Each end of a carousel's cabinet is a frame of two corner posts joined by level rails. Two rails in each frame, a little above the counter and above the access opening, work harder than the others, as the front post there carries the counter. This is that rail.

- Posts: 45 mm square, 1,581 mm apart inside. They are folded from 2 mm sheet and open at the cabinet's inner corner: the side that faces the rail is a return only 28 mm wide. The rail's outer side lies 7 mm in from the post's, so 21 of its 40 mm meet the return. A row of slots, 4 mm wide and 14 mm high, runs up the return every 25 mm, and at both levels the rail's upper wall ends on one.
- Load: half of a 1,500 N counter load, acting 340 mm in front of the front post's middle. The frame's corners must stay square.
- Mast: at the cabinet's left end, two lugs with M8 threads stand under the lower rail, 225 mm either side of its middle. They brace the frame, and are reached only from above.
- Mains cable: it runs down the cabinet's right end. Its clip is held by one ST4.8 screw on the rail's inner side, 706.5 mm from the middle toward the front.
- One design serves both levels and both ends.
- 1,200 a year.

The counter tries to bend the front post forward: 750 N × 0.34 m = 255 N m. If one rail took all of it, a hollow section of 40 × 60 × 2 mm would see about 42 MPa. Strength isn't the point, then; stiffness at the corners is. Standing 60 mm high, the rail is five times as stiff as one of 30 mm, and has twice the height of weld on each post.

That weld doesn't run all round. Only the outer wall, 21 mm of the lower wall and, less a slot, 17 mm of the upper one meet the post's return; the inner wall ends free. There the same 255 N m would make about 90 MPa, and it pulls on 2 mm sheet with a free edge. These sums don't show that the return keeps the corner square. Before the series, a welded frame must carry 750 N at 340 mm and come back square. If it doesn't, each post needs a 2 mm plate, 32 mm wide and 60 mm high, laid on the side that faces the cabinet's other end. There it lines up with the rail's inner wall, laps the post's other return by 15 mm and is welded to both.

The section is S235, sawn square to 1,581 mm, so it just fills the gap between the posts.

The bolts to the mast's lugs sit inside the tube, on its lower wall. A 9 mm hole passes each bolt, and a 22 mm hole in the upper wall lets bolt and socket in. This way a short M8 bolt clamps one wall only and can't crush the tube.

A 3.8 mm pilot hole takes the cable clip. Every rail gets all holes, even where they stay empty, so there is one part to stock.

The model, in OpenSCAD:

```openscad
// Deep rail, about its middle. As it stands at the cabinet's right end, x points outward, y up and z to the front.

$fn = 96;

DEPTH = 1671;
POST = 45;
POST_WALL = 2;
LINK_BOLT_P = 225;
RAIL_D = 40;
DEEP_RAIL = 60;
SOCKET_ROOM = 22;
PILOT = 3.8;
RAIL_L = DEPTH - 2 * POST;
INLET_Y = -720;
CLIP_SCREW = 13.5;
eps = 0.1;

module rounded_rectangle(w, h, r) {
    offset(r = r)
        square([w - 2 * r, h - 2 * r], center = true);
}

// EN 10219 hollow section.
module box_section(w, h, wall) {
    difference() {
        rounded_rectangle(w, h, 2 * wall);
        rounded_rectangle(w - 2 * wall, h - 2 * wall, wall);
    }
}

height = DEEP_RAIL;

difference() {
    linear_extrude(height = RAIL_L, center = true)
        box_section(RAIL_D, height, POST_WALL);

    for (z = [-LINK_BOLT_P, LINK_BOLT_P])
        translate([0, 0, z])
            rotate([-90, 0, 0]) {
                cylinder(h = height + 2 * eps, r = 9 / 2, center = true);
                cylinder(h = height, r = SOCKET_ROOM / 2);
            }

    // for a clip of the mains cable
    translate([0, 0, -INLET_Y - CLIP_SCREW])
        rotate([0, -90, 0])
            cylinder(h = RAIL_D, r = PILOT / 2);
}
```
